Small part, tight room. In a walking toy, a leg and a link share a pin: a 4 mm barrel, 7 mm long between its heads. Both plates are 1.8 to 2.2 mm thick, with 4.2 mm holes. Your part sits on the barrel between them and holds them apart.

Why they need holding apart: a crank disc 1.5 mm thick turns against the leg's inner face and passes the link. The leg can float up to 0.7 mm away from the disc, when its plate is thinnest. The disc's rim comes within 2.95 mm of the middle of the leg's pin hole, with the leg's play on the crank taken up. The link must never touch the disc, and the plates must never be pinched between the heads.

Everything turns slowly, 16° back and forth at 90 strokes a minute, with a few newtons at most. It is used outdoors and never oiled. Four go in each robot, 12,000 a year.

Length matters most. It must exceed 1.5 + 0.7 = 2.2 mm to keep the link off the disc, and stay under 7 - 2 × 2.2 = 2.6 mm so that the thickest plates still turn. At 2.3 mm there is 0.1 mm to spare at the disc and 0.3 mm between the heads.

Drawn brass tube already has the right section: 5 mm outside with a 0.4 mm wall, so a 4.2 mm bore that slips over the barrel. It is faced and parted off on a lathe, which holds the length, and it doesn't rust. The outside is larger than the plates' 4.2 mm holes, so the sleeve bears on their faces and can't enter them. It must also clear the disc's rim: with barrel and sleeve each 0.1 mm off centre it reaches 2.5 + 0.2 = 2.7 mm, which leaves 0.25 mm. A 6 mm tube would strike the disc.

CAD program (build123d, mm):

```python
"""Link sleeve."""

from build123d import *

SLEEVE_D, SLEEVE_WALL, SLEEVE_L = 5, 0.4, 2.3  # keeps the link inboard of the crank
ON_FLOOR = Align.CENTER, Align.CENTER, Align.MIN

with BuildPart() as sleeve:
    Cylinder(SLEEVE_D / 2, SLEEVE_L, align=ON_FLOOR)
    Hole(SLEEVE_D / 2 - SLEEVE_WALL)

result = sleeve.part
```
